A forearm splint of 2 mm aluminium sheet is held on by webbing straps. This part joins a strap to the splint's side.

1. Fixed by one rivet with a 4 mm shank, a 9 mm cap and a total grip of 4.2 mm, sheet included.
2. Takes webbing 38 mm wide and 1 mm thick. On one side of the arm the webbing is sewn round the part; on the other it is pulled through and folded back by hand.
3. From the rivet the sheet runs straight for 10 to 13 mm toward the strap, then bends 25 to 30° inward. The webbing must pass behind the part beyond that bend.
4. It can be turned about the rivet to line up with the strap, and stays where it is put.
5. Pull: 50 N, along the sheet and away from the rivet.
6. Worn against clothing and skin, so nothing sharp.
7. 4,000 a year.

The rivet settles the first thickness: 4.2 mm of grip less 2 mm of sheet leaves a 2.2 mm tab. Its hole is 3.92 mm on a 4 mm shank, so the loop turns stiffly and stays put.

The slot starts 20 mm from the rivet, where the sheet has bent away and leaves room for the webbing. It is 38.5 mm wide for 38 mm webbing and 4.5 mm long, so a folded end threads easily.

The frame is thicker than the tab, 3.5 mm, because its outer bar carries the pull. Taken as built in at both ends, the bar sees 50 x 38.5 / 12 = 160 N mm. A 3.5 mm round has a section modulus of 4.2 mm³, which gives 38 MPa; acetal yields at about 65.

Edges of 1.4 mm radius make the bar nearly round, so the webbing slides and doesn't fray. Only the frame has them. A square rim on the tab would miss point 6, so both edges of the rim have a 0.4 mm radius. The tab's top lies 0.45 mm above the parting, so the upper one still ends above it. The tab widens from a 9 mm nose radius to the 46 mm frame. Acetal is moulded, with the parting in the middle of the frame.

The part in OpenSCAD (millimetres):

```openscad
/* Strap loop. */

$fn = 96;
eps = 0.01;

LOOP_T = 2.2;
LOOP_FRAME_T = 3.5;
LOOP_NOSE_R = 9;
LOOP_W = 46;
LOOP_SLOT_W = 38.5;
LOOP_FRAME_FROM = 16;
LOOP_SLOT_FROM = 20;
LOOP_SLOT_TO = 24.5;
LOOP_EDGE = 1.4;
RIVET_D = 4;
RIVET_PRESS = 0.08;
LOOP_TAB_EDGE = 0.4;  // the tab's top is only 0.45 above the parting

FRAME_CORNER_R = 4;
SLOT_CORNER_R = 0.4;
TAB_SIDE_R = 1;
EDGE_FN = 48;

end = LOOP_SLOT_TO + LOOP_FRAME_T;
w = LOOP_W / 2;

function along(point, heading, distance, across = 0) = [
    point[0] + distance * cos(heading) - across * sin(heading),
    point[1] + distance * sin(heading) + across * cos(heading)
];

// A disc with both rims rounded
module rounded_disc(r, t, edge) {
    rotate_extrude()
        hull() {
            square([r - edge, t]);
            for (z = [edge, t - edge])
                translate([r - edge, z]) circle(edge, $fn = EDGE_FN);
        }
}

// Cross-section of the slot, flaring at the top and bottom of the frame
module slot_section(half) {
    difference() {
        translate([-half - LOOP_EDGE, -eps])
            square([2 * (half + LOOP_EDGE), LOOP_FRAME_T + 2 * eps]);
        for (side = [-1, 1])
            hull()
                for (z = [LOOP_EDGE, LOOP_FRAME_T - LOOP_EDGE])
                    translate([side * (half + LOOP_EDGE), z])
                        circle(LOOP_EDGE, $fn = EDGE_FN);
    }
}

module slot() {
    length = LOOP_SLOT_TO - LOOP_SLOT_FROM;
    x = length / 2 - SLOT_CORNER_R;
    y = LOOP_SLOT_W / 2 - SLOT_CORNER_R;

    translate([(LOOP_SLOT_FROM + LOOP_SLOT_TO) / 2, 0, 0]) {
        rotate([90, 0, 0])
            linear_extrude(2 * y, center = true) slot_section(length / 2);
        rotate([90, 0, 90])
            linear_extrude(2 * x, center = true) slot_section(LOOP_SLOT_W / 2);
        for (sx = [-1, 1], sy = [-1, 1])
            translate([sx * x, sy * y, 0])
                rotate_extrude($fn = EDGE_FN)
                    intersection() {
                        slot_section(SLOT_CORNER_R);
                        translate([0, -1]) square([LOOP_W, LOOP_FRAME_T + 2]);
                    }
    }
}

module frame() {
    difference() {
        hull()
            for (x = [LOOP_FRAME_FROM + FRAME_CORNER_R, end - FRAME_CORNER_R],
                 y = [FRAME_CORNER_R - w, w - FRAME_CORNER_R])
                translate([x, y, 0])
                    rounded_disc(FRAME_CORNER_R, LOOP_FRAME_T, LOOP_EDGE);
        slot();
    }
}

// The sides run from the nose into the frame, where the tab is cut off square
module tab_sides() {
    tab_end = LOOP_FRAME_FROM + 1;
    from = along([0, 0], 128, LOOP_NOSE_R);
    to = [tab_end, w - 3];
    heading = atan2(to[1] - from[1], to[0] - from[0]);

    intersection() {
        hull()
            for (side = [0, 1])
                mirror([0, side, 0])
                    for (p = [along(from, heading, 1.3, -TAB_SIDE_R),
                              along(to, heading, 2, -TAB_SIDE_R)])
                        translate(p)
                            rounded_disc(TAB_SIDE_R, LOOP_T, LOOP_TAB_EDGE, $fn = EDGE_FN);
        translate([-LOOP_NOSE_R, -w, -1])
            cube([LOOP_NOSE_R + tab_end, LOOP_W, LOOP_T + 2]);
    }
}

// only the rim is rounded: the rivet covers the hole, and the other end runs into the frame
module rounded_tab() {
    difference() {
        union() {
            rounded_disc(LOOP_NOSE_R, LOOP_T, LOOP_TAB_EDGE);
            tab_sides();
        }
        // grips the rivet, so that the loop stays where it is turned
        translate([0, 0, -eps])
            cylinder(d = RIVET_D - RIVET_PRESS, h = LOOP_T + 2 * eps);
    }
}

union() {
    frame();
    rounded_tab();
}
```
